- The oil reservoir of an oven thermostat, lying in the oven and sensing its heat.
- Oven: clips for a 4.8 mm round bulb; 310 of straight room.
- Capillary: copper tube, 2 mm outside, enters one end by 6; the joint must stay oil-tight.
- Oil volume beyond the capillary's end: at least 2,400 mm³, so that the thermostat's switch gets enough movement.
- Filled under vacuum through the far end, which is then closed for good.
- A sleeve with a 6 mm bore is slid over it before closing.
- Up to 290 C and 3 bar, heated and cooled daily.
- 100,000 a year.

With the outside fixed at 4.8 mm, only wall and length can provide the oil. A 0.6 mm wall leaves a 3.6 mm bore, or 10.2 mm² of section. At 275 mm overall, 255 mm of that is full bore beyond the capillary, which makes 2,600 mm³. A 0.8 mm wall would hold about 2,050 mm³ and fall short. The thin wall is no risk: 3 bar gives 0.3 x 3.6 / 1.2 = 0.9 MPa.

The material is copper. It conducts heat well, can be swaged cold and brazes to the copper capillary. The piece is a sawn length of stock tube.

One end is necked to 4 mm outside over 3 mm, with a 2.1 mm socket that leaves 0.05 mm all round for the braze. The other end stays open for filling. It is then crimped, swaged to a point over the last 14 mm and welded shut.

CAD program (CadQuery, mm):

```python
"""Bulb. Necked onto the capillary; after filling, the far end is crimped, swaged to a point and welded shut."""

import cadquery as cq

tube_d = 2
braze_gap = 0.1
bulb_d = 4.8
bulb_l = 275
neck_d = 4
neck_l = 3
crimp_l = 6
tip_l = 8
bulb_wall = 0.6


def turned(*profile):
    """A solid of revolution through (diameter, z) points."""
    return (
        cq.Workplane("XZ")
        .polyline([(d / 2, z) for d, z in profile])
        .close()
        .revolve(360, (0, 0), (0, 1))
    )


bore, socket, tip = bulb_d - 2 * bulb_wall, tube_d + braze_gap, bulb_l - tip_l
bulb = turned(
    (0, 0),
    (neck_d, 0),
    (neck_d, neck_l),
    (bulb_d, 2 * neck_l),
    (bulb_d, tip - crimp_l),
    (0.75 * bulb_d, tip - crimp_l / 2),
    (neck_d, tip + 2),
    (1.5, bulb_l),
    (0, bulb_l),
).cut(
    turned(
        (0, 0),
        (socket, 0),
        (socket, neck_l),
        (bore, 2 * neck_l),
        (bore, tip - crimp_l),
        (0, tip - crimp_l / 2),
    )
)

result = bulb
```
